A tension spring inside a hydraulic ram pulls the ram home, and one of these holds it at each end, in oil, in a 29 mm bore. The spring is close-wound from 3.5 mm wire, 27 mm outside and 20 mm inside, has no hooks but three spare turns at each end, and pulls with 230 N at home and 555 N at full travel. Each anchor is drawn against a flat seat by an M6 screw through a 6.6 mm hole; at the upper end the slack spring leaves the anchor about 74 mm below its seat, where a screw that reaches 83 mm down must find it unseen and then draw it all the way up. Beside that screw a 3 mm hole, 5.7 mm off the axis, leads oil from the bore through the upper seat to the pressure gauge, and it must stay open. Yearly need: 4,000.

With no hooks to hold, the anchor grips the spring's own turns. It is a C45 plug, turned from bar, with a coarse outside thread that the spring screws onto.

The thread is 23 mm over its crests, 3 mm more than the coil's inside, so the crests stand between the turns. Its 4 mm pitch spreads the 3.5 mm wire by 0.5 mm a turn, which makes the turns clamp. Three turns need 12 mm, and the thread is 14 mm long. The anchor stays inside the spring's own 27 mm, so it fits the bore.

A plain pilot, 18 mm in diameter and 3 mm long, enters the 20 mm coil first and lines it up.

The M6 thread goes right through, because the long upper screw must come out at the far side as it draws the anchor up. A 12 mm countersunk mouth on the seat side catches that screw's tip. It is 3 mm deep, which leaves the screw about 83 − 74 − 3 = 6 mm of thread to take hold of the slack spring's anchor. Full pull is a light load for M6: 555 N / 20 mm² = 28 MPa.

The mouth's width and a slot keep the pressure gauge open. A plain seat face, 21 mm across, would shut off the gauge's oil hole, which lies 4.2 to 7.2 mm from the axis: a 9 mm mouth would open over only 0.3 mm of it, and the gauge would get only what leaks past and could read low under full load. The 12 mm mouth opens over 1.8 mm of the hole, at whatever angle the anchor comes to rest, and a slot 3 mm wide and 1.5 mm deep runs right across the seat face, to let the oil in. At the lower end the slot does no harm, because a copper ring under the screw's head keeps the oil in.

CAD program (OpenSCAD, mm):

```openscad
// Spring anchor.

$fn = 96;

M6 = [6, 1];  // diameter, pitch
ANCHOR_THREAD = [23, 4];  // the spring screws onto it
ANCHOR_L = 14;
ANCHOR_PILOT = 18;
ANCHOR_PILOT_L = 3;
ANCHOR_MOUTH = 12;
ANCHOR_SLOT = [3, 1.5];  // width, depth

eps = 0.01;

// A solid of revolution about z from [diameter, z] points.
module turned(points) {
    rotate_extrude()
        polygon(concat(
            [[0, points[0][1]]],
            [for (p = points) [p[0] / 2, p[1]]],
            [[0, points[len(points) - 1][1]]]
        ));
}

crest = ANCHOR_THREAD[0];
top = ANCHOR_L + ANCHOR_PILOT_L;
sink = (ANCHOR_MOUTH - M6[0]) / 2;  // depth of the 90 degree countersink

difference() {
    turned([
        [crest - 2, 0],
        [crest, 1],
        [crest, ANCHOR_L],
        [ANCHOR_PILOT, ANCHOR_L],
        [ANCHOR_PILOT, top - 1],
        [ANCHOR_PILOT - 2, top]
    ]);

    // tapped; the wide mouth catches the screw and opens over the gauge's oil hole
    translate([0, 0, -eps]) {
        cylinder(d = M6[0], h = top + 2 * eps);
        cylinder(r1 = ANCHOR_MOUTH / 2 + eps, r2 = M6[0] / 2, h = sink + eps);
        // slot across the seat face, to let oil into the mouth
        translate([-crest, -ANCHOR_SLOT[0] / 2, 0])
            cube([2 * crest, ANCHOR_SLOT[0], ANCHOR_SLOT[1] + eps]);
    }
}
```
